Over each double door of our air shower runs a hollow header with two magnetic locks inside. I need the piece that closes its top and its chamber side and holds the magnets.

Datum: x from the door's centreline, y down from the header's top, z inward from its outside face.

- Header front: inner face at z = 1.5. Header floor: upper face at y = 98.5, ending at z = 90. Both are 1.5 mm steel.
- The door posts' faces stand at x = ±700 from z = 56 to 90, where the doors' stops are, and at x = ±718 from z = 0 to 56.
- Magnets: M4 threads at x = ±150 and ±290, y = 68, with a 4 mm spreader plate, 200 x 90 mm, behind each magnet, welded to the inside of this piece. Each can be pulled outward with 1,800 N, all that it holds.
- The roof lies on top. Its M5 bolts come down at x = 0 and ±560, z = 45. Cable grommets, 20.8 mm over their barbs, poke through at x = ±150, z = 45.

Two per tunnel, 400 a year, indoors.

The header is open at the top and at the back, and a single angle closes both sides. With one bend it saves a long corner weld and turns the header into a box. It is laser-cut and folded from 1.5 mm DC01, the gauge of the header that it is welded to, and powder-coated with the frame.

It is 1,400 mm long and fits between the door posts' stops. In front of these, the top keeps an opening of 18 x 54.5 mm at each end, which the roof covers. The top strip is 88.5 mm wide and butts against the header's front. The back leg is 98.5 mm high and stands on its floor.

Four 4.5 mm holes in the leg pass the magnets' screws from the chamber side. The 1,800 N pull reaches the leg through two screws per magnet, 900 N each, and the spreader plate keeps thin sheet from taking that at two points. It does so only through its weld, as the screws pull leg and plate the same way.

On top, three 6.4 mm holes take M5 clinch nuts, since nobody can hold a nut inside the closed header. Two 28 mm holes leave 3.6 mm round the grommets' barbs.

The model, in OpenSCAD:

```openscad
// Header back, lying upside down: x is the brief's x, z its y, and y is 45 less its z.

$fn = 96;

CEILING = 2050;
STOUT = 1.5;
BEND = 3;  // inside radius on the long panels and frames
CLEAR_4 = 4.5;  // clearance hole
CLINCH_5 = 6.4;  // hole for a self-clinching nut
SMALL_GROMMET = 20;
SMALL_GROMMET_ROOM = SMALL_GROMMET + 8;

function grid(xs, ys) = [for (x = xs, y = ys) [x, y]];

function row(pitch, count, middle = 0) =
    [for (k = [0 : count - 1]) middle + pitch * (k - (count - 1) / 2)];

FRAME_DEEP = 90;
PASSAGE = [1400, 1950];  // between the stops
HEAD_SCREW_XS = row(560, 3);
HEAD_CABLE_XS = row(300, 2);
LOCK_X = 220;
LOCK_Y = 1982;
LOCK_SCREWS = grid(row(140, 2), [0]);

// A rectangle from the origin, with its corner there rounded.
module rounded_corner(size, r) {
    hull() {
        translate([r, r]) circle(r);
        translate([0, size.y - 1]) square([size.x, 1]);
        translate([size.x - 1, 0]) square([1, size.y]);
    }
}

// The section of a strip that is folded up at the origin; r: inside.
module folded(size, t, r) {
    difference() {
        rounded_corner(size, r + t);
        translate([t, t]) rounded_corner(size, r);
    }
}

module along_x(length) {
    rotate([90, 0, 90])
        linear_extrude(length, center = true)
            children();
}

module holes(d, spots, reach = 5) {
    for (spot = spots)
        translate(spot)
            cylinder(d = d, h = 2 * reach, center = true);
}

function moved(spots, to) = [for (spot = spots) spot + to];

// A face across y, on which spots are (x, z).
module level_plane(y) {
    translate([0, y, 0]) rotate([90, 0, 0]) children();
}

module back() {
    difference() {
        along_x(PASSAGE[0])
            translate([-FRAME_DEEP / 2, 0])
                folded([FRAME_DEEP - STOUT, CEILING - PASSAGE[1] - STOUT], STOUT, BEND);
        for (x = row(2 * LOCK_X, 2))
            level_plane(-FRAME_DEEP / 2)
                holes(CLEAR_4, moved(LOCK_SCREWS, [x, CEILING - LOCK_Y]));
        holes(CLINCH_5, grid(HEAD_SCREW_XS, [0]));
        holes(SMALL_GROMMET_ROOM, grid(HEAD_CABLE_XS, [0]));
    }
}

back();
```
